Two uprights divide the letter gallery of a writing desk. Each has a bay of small drawers on one side and a tall letter compartment on the other. Datum: the desk's floor and its middle line, mm.

- Floor and top board are 204 apart and may be cut 3 deep.
- The face towards the bay stands 187.5 from the middle.
- Two shelves, 6 thick and carrying about 20 N, meet that face with their centres at heights 53 and 79.
- The next upright's face is 314.5 from the middle. C6 envelopes, 114 wide, must lie flat between.
- The gallery is 186 deep, with a panel behind. Front edges are seen.
- A trim post, 28 high and 5 deep, is glued to the bay face at the front.
- 120 a year, for left and right.

Letter width is what thickness costs here. Mahogany 6 thick leaves 121 for a 114 envelope and is still thick enough to be housed. The board is sawn from thin planed stock, routed and varnished.

Tenons 3 long enter floor and top. They are 166 wide, with the corners notched 10 back from front and rear, so the grooves' ends are hidden behind shoulders.

On the bay side, two housings 6.2 wide and 3 deep carry the shelves at heights 53 and 79. They leave 3 of wood, enough for a load of 20 N that bears straight down. They stop 4 short of both edges, so the front shows a plain line.

Front and rear are symmetrical. The same board, turned about its upright axis, therefore serves on the left and on the right, with its housings facing the bay each time.

The model, in CadQuery:

```python
"""Inner partition.

Lies flat with its bay face up. The origin is the middle of the board; X runs upward in the desk, whose floor is at X = -102.
"""

import cadquery as cq

FIT = 0.2                                                 # glue room in housings and recesses
CORNER = 2
HOUSING_STOP = 4
NOTCH = 10
GALLERY_D = 186
THIN = 6
THIN_HOUSING = 3
HOUSING_L = GALLERY_D - 2 * HOUSING_STOP
DEEP_H = 63
SHALLOW_H = 20
SHALLOW_Z = 56
BED_T = 3                                                 # bed under the three deep drawers at each end of the gallery
GALLERY_H = BED_T + 3 * DEEP_H + 2 * THIN
BAY_SHELF_ZS = [SHALLOW_Z - THIN / 2, SHALLOW_Z + SHALLOW_H + THIN / 2]


def recess(places, length, width, depth, radius=CORNER):
    """A routed recess, groove or rebate, with room for what goes into it."""
    return (
        cq.Workplane("XY")
        .pushPoints(places)
        .rect(length + FIT, width + FIT)
        .extrude(-depth)
        .edges("|Z")
        .fillet(radius)
    )


def housed_board(span, width=GALLERY_D, thickness=THIN, tenon=THIN_HOUSING):
    """A board with a shouldered tenon at each end."""
    notches = (
        cq.Workplane("XY")
        .rarray(span + 2 * NOTCH, width, 2, 2)
        .rect(2 * NOTCH, 2 * NOTCH)
        .extrude(thickness, both=True)
        .edges("|Z")
        .fillet(CORNER)
    )
    return cq.Workplane("XY").box(span + 2 * tenon, width, thickness).cut(notches)


shelves = BAY_SHELF_ZS

housings = recess([(z - GALLERY_H / 2, 0) for z in shelves], THIN, HOUSING_L, THIN_HOUSING)

result = housed_board(GALLERY_H).cut(housings.translate((0, 0, THIN / 2)))
```
